Two of these form the long sides of a manipulator's lower lifting link, whose pivots lie 1500 mm apart. Each runs level 78 mm above the pivots' line and meets a crank at both ends, the head's rising at 50.2 degrees to a corner 65 mm out from its pivot and the elbow's at 27.5 degrees to a corner 150 mm in from its own; sideways there is room from 65 to 145 mm off the link's middle. The lift cylinders push between the pair with 22 kN, 980 mm from the head's pivot and 132 mm below the beams' line, the pull along the pair reaches 26 kN, and 120 pieces are made a year.

The cylinders' push acts far below the beams, so it puts a step of 22 x 0.132 = 2.9 kN m into the pair. I size each beam as if its half fell on one side of that point. A hollow section 80 mm high, 40 mm wide and 4 mm thick then bends at 87 MPa, and the pull adds 15. That is well inside S355. Set upright, it fits the side room with plenty left.

The closed section also resists twisting, which an open channel would not.

It is sawn from stock tube, 1285 mm along its centreline. Each end has a mitre at half its crank's angle, 25.1 degrees at the head and 13.7 at the elbow. A crank of the same section then meets it edge to edge, and the weld runs round a matching outline. There are no holes to weaken it or let water in.

The part in build123d (millimetres):

```python
"""Beam. x runs from the head's end to the elbow's, y is up and z sideways.
The origin is the corner with the head's crank, on the centreline: 65 out from the head's pivot and 78 above it."""

from math import atan2, cos, degrees, radians, sin
from build123d import *

LINK = 1500
BEAM_H, BEAM_W, BEAM_WALL, TUBE_R, CRANK = 80, 40, 4, 6, 78
HEAD_CRANK_RUN = 65
ELBOW_CRANK_RUN = 150
BEAM_L = LINK - HEAD_CRANK_RUN - ELBOW_CRANK_RUN


def crank_angle(run):
    return degrees(atan2(CRANK, run))


def box_section(wide, high, wall, plane=Plane.XY):
    with BuildSketch(plane) as sketch:
        RectangleRounded(wide, high, TUBE_R)
        RectangleRounded(wide - 2 * wall, high - 2 * wall, TUBE_R - wall, mode=Mode.SUBTRACT)
    return sketch.sketch


def mitre(at, angle, keep):
    """Cuts a length of tube through x = at, leaning by an angle; keep is the side that stays."""
    split(bisect_by=Plane((at, 0, 0), z_dir=(keep * cos(radians(angle)), -keep * sin(radians(angle)), 0)))


with BuildPart() as part:
    extrude(box_section(BEAM_H, BEAM_W, BEAM_WALL, Plane.YZ.offset(-BEAM_H)), BEAM_L + 2 * BEAM_H)
    mitre(0, -crank_angle(HEAD_CRANK_RUN) / 2, 1)
    mitre(BEAM_L, crank_angle(ELBOW_CRANK_RUN) / 2, -1)

result = part.part
```
